This is the upper cover of a pool robot. The hull below it is flooded and is the pump's suction chamber, so every gap costs flow. Datum: robot's middle, z from the ground, mm.

- Hull edge: about 336 x 331, at z 152 at both ends, arching to z 214 at the middle of each side.
- Hull's screw seats: x ±146, y ±113, z 181; 4.2 mm screws from below.
- Outlet grille, fitted from below: seat z 221, throat 66, 2.9 mm screws at x ±38.5.
- Two filter lids, front and rear: x ±116.5, from y 52 outward; underside of the inner edge at z 228.
- Round each lid, a lifting bow 5 thick, flush outside: arms to x ±128.5 from y 87 outward, lower edge z 169. It turns about y 97, z 213.5; its inner ends reach under the skin to y 79 and swing down as it opens. A catch in its middle, with a leg 16 wide, hooks behind the cover's edge below the bow. Swung open, the bow lifts the wet basket with 30 N.
- Two loose pivot nuts in open-topped slots, x ±158, y 0, top z 203.8: keep them in.
- Sun and chlorine. 5,000 a year.

The cover lives in the sun, so it is ASA, injection-moulded with a 3 mm wall.

Leakage decides the edges of the two openings. Under each bow runs a ledge 2.4 mm thick and 5.15 mm below the skin, which leaves 0.15 mm under the bow. It begins at y 102, because the bow's ends swing down nearer the middle, and it is parted by 17 mm for the catch's leg; in these places the slits stay wider. A second ledge at z 227.85 lies 0.15 mm under the lid's inner edge. Water must then turn a corner through a thin slit. Where the parting steps between ledges, the steps lean by 5°, so that the two mould halves shut on each other without slides.

Four bosses reach down to the hull's seats at z 181. Their screw holes are blind, so the outer skin stays whole above them. The grille's two screw holes do run through the skin, 1.8 mm wide at the top, and their screws shut them. A well round the outlet ends at z 221 for the grille. Without a vent, the crown round this well would keep about 0.15 l of air when the robot sinks level, and this would lift it with 1.5 N. So two holes of 5 mm run through the skin at x ±48, y 0. Smaller ones would not do: at 2.5 mm, surface tension withstands 4 x 0.072 N/m / 2.5 mm = 115 Pa, or air 12 mm deep from the skin's outside, and some 0.1 l would stay. At 5 mm it withstands 6 mm, which leaves less than 0.02 l, or 0.2 N. The two holes leak through 39 mm2, beside 7500 mm2 of inlet in the hull. Two short fingers stop 0.5 mm above the pivot nuts and keep them in their slots.

Roots of walls and ledges have radii of 1 to 1.2 mm. Four shallow dimples mark the corners.

CAD program (CadQuery, mm):

```python
"""Hood."""

import math
import cadquery as cq

HULL_WALL = 4  # the chassis
WALL = 3  # hood, bumper and covers
THIN = 2.5  # lids and baskets
DRAFT, LEAST_DRAFT = 0.75, 0.6
STEP_LEAN = 5  # from a mould's pull, where its parting steps and steel shuts on steel
PILOT = {2.9: 2.3, 3.5: 2.8, 4.2: 3.3}  # core holes of the thread-forming screws
RIB_R = 1  # at the roots of ribs; corners between walls have half the wall
HOOD_TOP, HOOD_HALF, HOOD_CENTRE_Z, HOOD_Z = 250.5, 168, 140, 152
HOOD_CROWN = [(0, 0), (60, 1.7), (116, 6.5), (135, 9.5), (150, 15), (161, 23), (168, 33), (171.5, 43), (173.5, 55)]  # x, fall
HOOD_END_FALL = 0.4  # share of the fall at front and rear
ARCH_Z, ARCH_Y = 214, 148
OUTLET_D, OUTLET_Z, GRILLE_SCREW_X = 66, 221, 38.5
HOOD_VENT_X, HOOD_VENT_D = 48, 5  # surface tension would hold the air under smaller holes
HOOD_SCREWS = (146, 113)
HOOD_SEAT_Z = 181
DIMPLE_AT, DIMPLE_D = (136, 143, 189.5), 7
LID_X = 116.5
LID_Y = 52
BAIL_X = (116.7, 128.5)
BAIL_LOW = 169
BAIL_GRIP_T = 5
BAY_Y = 87  # where the bail's recess ends
CATCH_LEG_W = 16
GAP = 0.7
LEDGE_GAP, LEDGE_T, LEDGE_FROM = 0.15, 2.4, (123.5, 101.7, 171.6)  # the bail's ledge begins at this x and y, and ends at this z
LEDGE_END = cq.Plane((0, LEDGE_FROM[1], 217), (1, 0, 0), (0, 1, math.tan(math.radians(STEP_LEAN))))  # its upper end leans, from where it leaves the skin
LID_LEDGE_Y, LID_SEAT_Z = 53.9, 227.85
PIVOT_Z = 198
HULL_X = 167.6
LEDGE_Z = 106
NUT_SLOT = (10.2, 7.3)


def tan(degrees):
    return math.tan(math.radians(degrees))


def four(x, y):
    return [(x, y), (-x, y), (-x, -y), (x, -y)]


def post(d, start, end, draft=DRAFT):
    """A round boss or core pin along z: d across at start, and slimmer by its draft towards end."""
    slim = d / 2 - abs(end - start) * tan(draft)
    return turned((0, start), (d / 2, start), (slim, end), (0, end))


def pad(x0, x1, y0, y1, start, end, draft=DRAFT):
    """A rectangular rib, lug or pocket along z: of full size at start, and slimmer by its draft towards end."""
    return (
        cq.Workplane("XY", origin=((x0 + x1) / 2, (y0 + y1) / 2, start))
        .rect(x1 - x0, y1 - y0)
        .extrude(end - start, taper=draft)
    )


def turned(*profile):
    """A body of revolution about z, from (radius, z) corners."""
    return cq.Workplane("XZ").polyline(profile).close().revolve(360, (0, 0, 0), (0, 1, 0))


def pilot(screw, mouth, end):
    """The core hole of a thread-forming screw, with its lead-in."""
    r, way = PILOT[screw] / 2, math.copysign(1, end - mouth)
    return turned((0, mouth), (r + 0.45, mouth), (r + 0.04, mouth + 0.5 * way), (r + 0.04 - abs(end - mouth) * tan(LEAST_DRAFT), end), (0, end))


def half_turn(body):
    return body.rotate((0, 0, 0), (0, 0, 1), 180)


def notches(body, where=lambda at: True, longer=0):
    """The edges in which two faces make a sharp inside corner, chosen by their middles and their length."""
    shape = body.val()

    def is_notch(edge):
        at = edge.positionAt(0.5)
        if edge.Length() <= longer or not where(at):
            return False
        faces = edge.ancestors(shape, "Face").Faces()
        if len(faces) < 2:
            return False
        a, b = faces[0].normalAt(at), faces[1].normalAt(at)
        # beside an inside corner there is material, beside an outside corner there is air
        return a.cross(b).Length > 0.5 and shape.isInside(at + (a - b) * 0.03)

    return body.edges().filter(is_notch)


def dome(depth=0):
    """The hood's outer body, or what lies deeper than depth under its skin."""
    crown = cq.Edge.makeSpline([cq.Vector(x, fall, 0) for x, fall in HOOD_CROWN], tangents=[cq.Vector(1, 0, 0), cq.Vector(0.12, 1, 0)])
    rows = []
    for share in (0.18, 0.35, 0.5, 0.62, 0.71, 0.78, 0.84, 0.88, 0.92, 0.96, 1):
        at, way = crown.positionAt(share), crown.tangentAt(share)
        slope = HOOD_END_FALL * way.y / way.x
        rows.append((at.x - depth * way.y, HOOD_HALF - HOOD_END_FALL * at.y + depth * (slope * way.y - math.hypot(1, slope)),
                     HOOD_TOP - HOOD_CENTRE_Z - at.y - depth * way.x))
    rows = [(-x, a, b) for x, a, b in rows[::-1]] + [(0, HOOD_HALF - depth, HOOD_TOP - HOOD_CENTRE_Z - depth)] + rows
    sections = [cq.Workplane("YZ", origin=(x, 0, HOOD_CENTRE_Z)).ellipse(a, b).val() for x, a, b in rows]
    return cq.Workplane(obj=cq.Solid.makeLoft(sections))


def under_hood(reach=260):
    """All that lies below the hood's rim, which arches up at both sides."""
    return (
        cq.Workplane("YZ")
        .moveTo(-ARCH_Y, HOOD_Z)
        .threePointArc((0, ARCH_Z), (ARCH_Y, HOOD_Z))
        .lineTo(reach, HOOD_Z)
        .lineTo(reach, -60)
        .lineTo(-reach, -60)
        .lineTo(-reach, HOOD_Z)
        .close()
        .extrude(reach, both=True)
    )


def bay(grow=0.8):
    """The opening for a lid and its bail."""
    lid, bail = LID_X + grow / 8, BAIL_X[1] + GAP + grow
    top, bottom = HOOD_TOP + 5, BAIL_LOW - GAP
    return pad(-lid, lid, LID_Y - grow / 2, 200, top, bottom, LEAST_DRAFT).union(
        pad(-bail, bail, BAY_Y - grow, 200, top, bottom, LEAST_DRAFT)
    )


def ledge_opening():
    x, _, z = LEDGE_FROM
    return pad(-x - 0.8, x + 0.8, 0, 200, HOOD_TOP + 1, z, draft=LEAST_DRAFT)


def bail_ledge():
    """A step under the bail's arms and grip, parted for the catch's leg"""
    (_, y, z), deep, wide = LEDGE_FROM, BAIL_GRIP_T + LEDGE_GAP, BAIL_X[1] + GAP + 0.8 + LEDGE_T
    return (
        pad(-wide, wide, y - 2, 200, HOOD_TOP, BAIL_LOW - GAP - LEDGE_T, draft=LEAST_DRAFT)
        .intersect(cq.Workplane(LEDGE_END).rect(600, 600).extrude(200))
        .intersect(dome(WALL / 2))
        .cut(dome(deep + LEDGE_T))
        .cut(bay().cut(dome(deep)))
        .cut(ledge_opening())
        .cut(pad(-CATCH_LEG_W / 2 - 0.8, CATCH_LEG_W / 2 + 0.8, 0, 200, HOOD_Z, z + 1))
    )


def hull_x(z):
    """The outer face of the chassis's side wall."""
    return HULL_X + (z - LEDGE_Z) * tan(DRAFT)


def plate_x(z):
    """The pivot plate's inner face."""
    return hull_x(z) - HULL_WALL - WALL


seat, nut = LID_SEAT_Z, plate_x(PIVOT_Z) - NUT_SLOT[1] / 2
hood = dome().cut(dome(WALL)).cut(under_hood())

inside = post(OUTLET_D + 2 * THIN + 0.3, HOOD_TOP + 5, OUTLET_Z)  # outlet well
for x in (GRILLE_SCREW_X, -GRILLE_SCREW_X):
    inside = inside.union(post(8, HOOD_TOP + 5, OUTLET_Z).translate((x, 0, 0)))
for x, y in four(*HOOD_SCREWS):
    inside = inside.union(post(8.8, HOOD_SEAT_Z + 33, HOOD_SEAT_Z).translate((x, y, 0)))
# a wall along each bay, and a finger that shuts each pivot nut in its slot
for rib in (
    pad(-LID_X - THIN, LID_X + THIN, LID_Y - 2.9, LID_Y + 0.3, HOOD_TOP, seat - LEDGE_T),
    pad(nut - 1.5, nut + 1.5, -4, 4, HOOD_TOP - 15, PIVOT_Z + 6.3),
):
    inside = inside.union(rib).union(half_turn(rib))
hood = hood.union(inside.intersect(dome(WALL / 2)))

opening = bay()
hood = hood.cut(opening).cut(half_turn(opening))
for ledge in (bail_ledge(), pad(1 - LID_X, LID_X - 1, LID_Y - 1, LID_LEDGE_Y, seat, seat - LEDGE_T)):
    hood = hood.union(ledge).union(half_turn(ledge))

for x, y in four(*DIMPLE_AT[:2]):
    out = cq.Vector(math.copysign(0.15, x), math.copysign(0.75, y), 0.6).normalized()
    centre = cq.Vector(x, y, DIMPLE_AT[2]) + out * (1.2 * DIMPLE_D - 0.6)
    hood = hood.cut(cq.Workplane("XY", origin=centre.toTuple()).sphere(1.2 * DIMPLE_D))

hood = hood.cut(post(OUTLET_D + 0.2, HOOD_TOP + 6, OUTLET_Z - 1))
for x in (GRILLE_SCREW_X, -GRILLE_SCREW_X):  # the screws' core holes run through the skin, and the screws shut them
    hood = hood.cut(post(PILOT[2.9] + 0.1, OUTLET_Z, HOOD_TOP + 1, LEAST_DRAFT).translate((x, 0, 0)))
for x, y in four(*HOOD_SCREWS):
    hood = hood.cut(pilot(4.2, HOOD_SEAT_Z, HOOD_SEAT_Z + 30).translate((x, y, 0)).intersect(dome(WALL / 2)))

hood = notches(hood, lambda at: at.z > LID_SEAT_Z + 1, 100).fillet(LEDGE_T / 2)  # roots of the walls and the well
hood = notches(hood, lambda at: abs(at.y) > LEDGE_FROM[1] + 8 and CATCH_LEG_W < abs(at.x) < BAIL_X[1] + 6).fillet(RIB_R)  # over and under the bails' ledges
for x in (HOOD_VENT_X, -HOOD_VENT_X):  # air leaves the crown here as the robot sinks
    hood = hood.cut(post(HOOD_VENT_D + 0.1, HOOD_TOP - 6, HOOD_TOP + 1, LEAST_DRAFT).translate((x, 0, 0)))

result = hood
```
